Closes the bay behind a robot's slide-in battery; opened by hand, no tools, at every charge. Three a year. Datum: sill top on the centre line, at the pack's tail; distances rearward.
- Pack tail 42 wide, 25 high. Foam glued to this part fills the 3 mm gap behind it and pushes back with 20 N.
- The sill is flat from 1 to 8 mm, then falls away.
- Bay walls at ±21.8 mm, 2.2 thick. Each has a window centred 14 mm up, 10.6 high, from 16.9 to 22.9 mm.
- The walls end at 27 mm. Up to there, servo corners allow nothing beyond ±22 mm except inside the windows.
- Headroom 29 mm.
- Two 3.5 mm leads and a 14 mm wide pull tab come out over the pack's tail, from 10 mm up.

Daily opening by hand suggests a snap fit in one piece, so this is a plate with two spring arms, printed in PETG. It is printed upright, which runs every layer along both arms and needs no support.

The plate is 3 mm thick and 28.5 mm high, 0.5 mm under the headroom. A notch 16 mm wide, open at the top from 10 mm up, passes the leads and the tab.

The arms are 1.5 mm thick, with 0.2 mm of play to each wall. A 1 mm barb on each therefore catches 0.8 mm deep. Going in, an arm bends 0.8 mm over 16.9 mm: 1.5 × 1.5 × 0.8 / 16.9² = 0.6% strain, which PETG takes repeatedly. Roots have a 1 mm radius. The barbs' undersides slope at 45° so they print unsupported.

The arms run on past the walls and end in grips 1.4 mm proud. Pinching these frees both barbs.

The part in CadQuery (millimetres):

```python
"""Battery door. Plugs the bay's mouth; the origin is the middle of its lower front edge, 3 mm behind the brief's datum, with y rearward. CRADLE_FRONT, BATTERY_END, DOOR_Y, CATCH_Y and ARM_END count from the robot's middle, 89.1 mm ahead of that datum, and CATCH_Z from 3 mm under the sill's top. A push from the pack turns both arms further into their windows."""

import cadquery as cq

LEAD_IN = 0.3
BATTERY = (42, 135, 25)  # three cells, 4500 mAh; it slides out rearward between the hip servos
PAD_T = 3
CRADLE_X = 21.8
CRADLE_FRONT = -46
BATTERY_END = CRADLE_FRONT + 0.1 + BATTERY[1]  # the front wall prints up to 0.1 proud
DOOR_T, DOOR_H, DOOR_PLAY, DOOR_NOTCH = 3, 28.5, 0.2, (16, 10)  # the door stands on the sill; width and floor of the notch for the pack's leads and tab
DOOR_PAD_SQUEEZED = 3
DOOR_Y, DOOR_X = BATTERY_END + DOOR_PAD_SQUEEZED, CRADLE_X - DOOR_PLAY
ARM_T, ARM_END, ARM_GRIP, ARM_ROOT_R = 1.5, 123, (1.4, 6), 1  # its two arms are pinched to draw it out, with 6 N; they strain 0.7%
CATCH_Y = 112
CATCH_Z = 17
BARB = (1, 4.5, 10)
BARB_LAND = 0.5


def mirrored(points):
    return [(-x, y) for x, y in reversed(points)]


def door_notch():
    return (
        cq.Workplane("XY")
        .box(DOOR_NOTCH[0], DOOR_T, DOOR_H, centered=(True, False, False))
        .edges("|Y")
        .fillet(2)
        .translate((0, 0, DOOR_NOTCH[1]))
    )


catch, end, notch = CATCH_Y - DOOR_Y, ARM_END - DOOR_Y, door_notch()
inner, (rise, length, height), (proud, grip) = DOOR_X - ARM_T, BARB, ARM_GRIP
side = [(DOOR_X - 2 * LEAD_IN, 0), (DOOR_X, 2 * LEAD_IN), (DOOR_X, end - grip), (DOOR_X + proud, end - grip), (DOOR_X + proud, end - 1), (DOOR_X + proud - 1, end), (inner, end), (inner, DOOR_T)]
door = (
    cq.Workplane("XY")
    .polyline(side + mirrored(side))
    .close()
    .extrude(DOOR_H)
    .edges("|Z")
    .filter(lambda e: abs(e.Center().y - DOOR_T) < 0.1)
    .fillet(ARM_ROOT_R)
)

barb_floor = CATCH_Z - PAD_T - height / 2
barb = (  # barbs
    cq.Workplane("XY")
    .workplane(offset=barb_floor)
    .polyline([(DOOR_X, catch - length), (DOOR_X + rise, catch - BARB_LAND), (DOOR_X + rise, catch), (DOOR_X, catch)])
    .close()
    .extrude(height)
)
slope = (  # their undersides slope, to print without support
    cq.Workplane("XZ")
    .polyline([(DOOR_X, barb_floor), (DOOR_X + rise, barb_floor), (DOOR_X + rise, barb_floor + rise)])
    .close()
    .extrude(-catch)
)
door = door.union(barb).union(barb.mirror("YZ"))
door = door.cut(slope).cut(slope.mirror("YZ"))

result = door.cut(notch)
```
